An open toothed belt pulls a gantry's bridge along its base. This part joins both ends of the belt to the carriage. Two per machine, 400 a year.

- Belt: HTD 5M, 25 mm wide, steel cords; teeth 1.94 high, pointing down. From the root of its teeth to its back it is 1.74 thick.
- Datum: the carriage's deck, z = 0, and the middle of the clamp. The root line of the teeth must lie at z = 13.03, so that the belt runs straight to its pulleys.
- Deck: in a trough 45 mm wide, with six M4 threads at x = -25, 0, 25 and y = ±17.
- A flat steel plate on top presses on the belt's back, held by the same screws.
- Pull: up to 550 N, in either direction.
- The ends must come out for a belt change. Indoors, under a cover.

The belt has to be held by its teeth, since friction alone would creep. Seven teeth of each end make 550 / 7 = 79 N a tooth, and the two ends butt in the middle. That gives 14 grooves at 5 mm, so the block is 70 long; 44 wide fits the trough.

The belt lies in a channel 26 mm wide between two rims, and the rims take the screws. The rims stand 0.05 mm lower than the belt's back. The plate therefore squeezes the belt a little, and then bears on metal.

The grooves are 3.7 wide and 2.2 deep, so the teeth don't touch bottom. They run 29 mm across, a little into the rims, because the cutter leaves round ends; the straight part is 25.3 and takes the whole belt.

It is milled from 6061-T6 plate in two set-ups. The height of 13.03 comes straight off the machine, with no shims.

CAD program (build123d, mm):

```python
"""Belt clamp. It holds seven teeth of each end of the belt. Six screws draw its plate and it down onto the carriage's deck."""

import math
from types import SimpleNamespace as Sizes
from typing import NamedTuple
from build123d import *

DOWN = (0, 0, -1)
LOW = (Align.CENTER, Align.CENTER, Align.MIN)
BOTH = (-1, 1)
PITCH = {2.5: 0.45, 3: 0.5, 4: 0.7, 5: 0.8, 12: 1.5}  # ISO metric coarse, and the cable glands' M12 x 1.5
CLEARANCE = {2.5: 2.9, 3: 3.4, 4: 4.5, 5: 5.5}
COUNTERBORE = {2.5: 5, 3: 6, 4: 8, 5: 9.5}
SUNK_HEAD = {3: (6.72, 1.86, 2)}  # ISO 10642
DRILL_POINT = 118
RAIL_15 = Sizes(name="miniature 15, standard", kn=4.61, width=15, high=10, waist=12.6, pitch=40, sink=4.5, top=16, gap=4, screw=12,
                block=(42.1, 32), steel=26.7, holes=(20, 25), deep=4, grams_mm=1.06, grams=59)
HTD5 = dict(pitch=5, back=1.17, land=0.57, tooth=[(0.58, 1.94), (1.07, 1.61), (1.44, 0.97), (1.8, 0)])
LONG_BELT = Sizes(**HTD5, width=25)
X = Sizes(name="X", length=654, half=60, shoulder=38, edge=2, neck=48, mouth=41, height=57, groove=9, line=50, cap=14,
          band=44, cover_screws=31, end_screw=(4, 20, 9.5), end_screws=[(53, 31), (50, 6.5)],
          inside=[(43.5, 11.5), (15.5, 11.5), (15.5, 6), (0, 6)], duct=(45.2, 49.7, 13, 26),  # the sensors' leads lie in the duct, walled off from the bolts
          rail=RAIL_15, rails=(-23.5, 23.5), seat=10, seat_wide=16, rail_from=48, rail_length=600, blocks=(-32, 68), block_screw=12,
          under=[(0, 26), (39.5, 26), (39.5, 24), (42.5, 24)], flank=42.5, trough=(22.5, 34.5), crown=63, guides=(-97, -46, 57, 97),
          at=542, travel=(-3, 432), body=(-50, 91), wing=(63, 57), top=72,
          pad=(10, 10), pad_row=52, pads=(-40, -22, 56), dowel=5, cap_screws=(-11, 44), cap_screw=12, flag=33,
          slider=[(68, 60), (97, 51), (104, 43)], bevel=3, flag_spacer=0, sensor_screws=53.75, sensors=[(146, -1), (505, -1), (575, 1)])
SLOT_SPARE = 2  # the second dowel of each pair lies in a slot that is so much longer than wide
AXLE_HEIGHT = 29
PULLEY_TEETH = 24
BELT_CLAMP = Sizes(near=15, width=44, grooves=14, groove=(29, 3.7, 2.2), screws=((-25, 0, 25), 17), plate=3, squeeze=0.05)


class Holes(NamedTuple):
    """A set of like holes. depth is that of the full diameter, or of the thread."""
    kind: str  # drill, tap, ream, bore, mill or slot
    d: float
    into: tuple
    mouths: list
    depth: float
    through: bool = False
    screw: int = 0  # the screw that it clears
    head: tuple = ()  # counterbore: diameter, depth
    sink: float = 0  # countersink: diameter
    pilot: float = 0  # depth of a tap drill that runs on through
    lead: float = 1  # how far a reamer stops short of its drill
    along: tuple = ()  # the way that a slot is long

    @property
    def drilled(self):
        """How deep the drill goes."""
        spare = {"tap": 3 * PITCH.get(self.d, 0), "ream": self.lead}.get(self.kind, 0)
        return self.pilot or self.depth + (0 if self.through else spare)


def clear(screw, into, mouths, thick, grip=None, sunk=False):
    """Clearance holes; with grip, counterbored until so much is left."""
    head = (COUNTERBORE[screw], thick - grip) if grip else ()
    return Holes("drill", CLEARANCE[screw], into, mouths, thick, True, screw, head, SUNK_HEAD[screw][0] if sunk else 0)


def slot_shape(holes):
    with BuildPart() as slot:
        with BuildSketch():
            SlotOverall(holes.d + SLOT_SPARE, holes.d)
        extrude(amount=holes.depth)
    return slot.part


def hole_shape(holes):
    """What one hole takes away, along z from its mouth."""
    r, rim = holes.d / 2, [(0, 0)]
    if max(map(abs, holes.into)) < 1:  # a slanted hole begins above its face
        rim = [(0, -r), (r, -r)]
    if holes.head:
        rim += [(holes.head[0] / 2, 0), (holes.head[0] / 2, holes.head[1]), (r, holes.head[1])]
    elif holes.sink:
        rim += [(holes.sink / 2, 0), (r, holes.sink / 2 - r)]
    else:
        rim += [(r, 0)]
    rim.append((r, holes.depth))
    if holes.through or holes.kind in ("bore", "mill"):
        rim.append((0, holes.depth))
    else:
        core = {"tap": r - PITCH.get(holes.d, 0) / 2, "ream": r - 0.1}.get(holes.kind, r)
        point = 0 if holes.pilot else core / math.tan(math.radians(DRILL_POINT / 2))
        rim += [(core, holes.depth), (core, holes.drilled)] * (core < r) + [(0, holes.drilled + point)]
    with BuildPart() as hole:
        with BuildSketch(Plane.XZ):
            Polygon(*dict.fromkeys(rim), align=None)
        revolve(axis=Axis.Z)
    return hole.part


def drill(table):
    """Cuts each set of holes in the table from the part that is being built."""
    for holes in table.values():
        shape = slot_shape(holes) if holes.along else hole_shape(holes)
        with Locations(*[Plane(mouth, x_dir=holes.along or None, z_dir=holes.into).location for mouth in holes.mouths]):
            add(shape, mode=Mode.SUBTRACT)


BELT_CLAMP_SCREWS = [(x, s * BELT_CLAMP.screws[1]) for x in BELT_CLAMP.screws[0] for s in BOTH]
X_DECK = X.trough[1]


def pitch_radius(belt, teeth):
    return teeth * belt.pitch / (2 * math.pi)


UPPER_RUN = AXLE_HEIGHT + pitch_radius(LONG_BELT, PULLEY_TEETH)
CLAMP_LAND = round(UPPER_RUN - LONG_BELT.land - X_DECK, 2)
CLAMP_HIGH = CLAMP_LAND + LONG_BELT.land + LONG_BELT.back - BELT_CLAMP.squeeze
CLAMP_LENGTH = BELT_CLAMP.grooves * LONG_BELT.pitch
BELT_CLAMP_HOLES = {"screws": clear(4, DOWN, [(x, y, CLAMP_HIGH) for x, y in BELT_CLAMP_SCREWS], CLAMP_HIGH)}
holes = BELT_CLAMP_HOLES

c = BELT_CLAMP
with BuildPart() as clamp:
    Box(CLAMP_LENGTH, c.width, CLAMP_HIGH, align=LOW)
    with Locations((0, 0, CLAMP_LAND)):  # the belt lies between two rims
        Box(CLAMP_LENGTH, LONG_BELT.width + 1, CLAMP_HIGH, align=LOW, mode=Mode.SUBTRACT)
    with BuildSketch(Plane.XY.offset(CLAMP_LAND - c.groove[2])):  # HTD 5M teeth
        with GridLocations(LONG_BELT.pitch, 1, c.grooves, 1):
            SlotOverall(*c.groove[:2], rotation=90)
    extrude(amount=CLAMP_HIGH, mode=Mode.SUBTRACT)
    drill(holes)

result = clamp.part
```
